When a cabinet handle is unlocked, a spring must throw its lever out through 35° and keep it out against 0.20 N m of weight, for 40,000 openings outdoors. It works round a hinge pin fitted with a 7 mm sleeve, in a slot 10.5 mm wide in a shaft head 11 mm thick. With the pin's axis as zero, one end rests on the edge of a 24 mm flange whose face lies 8 mm behind, and the other presses under the lever 14 mm toward its tip and 8 mm in front; 20,000 a year.

The slot leaves room for a torsion spring but not for a longer coil or a leaf, so I wind one from 1.5 mm stainless spring wire and stress-relieve it.

The coil's mean diameter is 9.5 mm. That makes it 11 mm outside, flush with the shaft's head, and 8 mm inside, 0.5 mm clear of the sleeve all round. The clearance matters, because shutting the lever winds the coil tighter. About 5.4 turns at 1.6 mm pitch take 10.2 mm of the 10.5 mm slot.

Both legs are 15 mm long and point toward the lever's tip, spread by 12° and 10° to reach flange and lever. The program draws this wound shape, with the lever shut. A spring coiled to it would give no torque there, so it must be coiled with its legs 82° further apart: 104° between them, about 5.2 turns and 9.9 mm mean diameter. The stiffness is about 4.7 N mm per degree. Wound 82° with the lever shut, the spring gives about 0.39 N m; at 35° of lift 47° remain, or 0.22 N m. That is only just above the weight, so it needs a test. The wire's bending stress is about 1,180 MPa before the curvature factor, acceptable for hard-drawn spring wire.

The part in CadQuery (millimetres):

```python
"""Lift spring, drawn as it sits with the lever shut, already wound 82°; this is not its free form.

Wound about Z, with its first leg toward -Y; the lever winds it tighter as it shuts.
"""

import cadquery as cq

LIFT_WIRE = 1.5
LIFT_COIL_D = 9.5
LIFT_PITCH = 1.6
LIFT_LEG = 15
LEG_DOWN, LEG_UP = 12, 10  # degrees by which the legs spread
LIFT_WRAP = 5.5 * 360 - LEG_DOWN - LEG_UP
LIFT_COIL_L = LIFT_PITCH * LIFT_WRAP / 360

coil = cq.Wire.makeHelix(
    LIFT_PITCH, LIFT_COIL_L, LIFT_COIL_D / 2, center=cq.Vector(0, 0, -LIFT_COIL_L / 2)
)
spring = (
    cq.Workplane(cq.Plane(origin=coil.positionAt(0), normal=coil.tangentAt(0)))
    .circle(LIFT_WIRE / 2)
    .sweep(coil, isFrenet=True)
)
for end in spring.faces("%PLANE").vals():
    normal = end.normalAt()
    along = cq.Vector(normal.x, normal.y, 0).normalized()
    leg = cq.Solid.extrudeLinear(end, along * LIFT_LEG)
    spring = spring.union(cq.Workplane(obj=leg))

result = spring
```
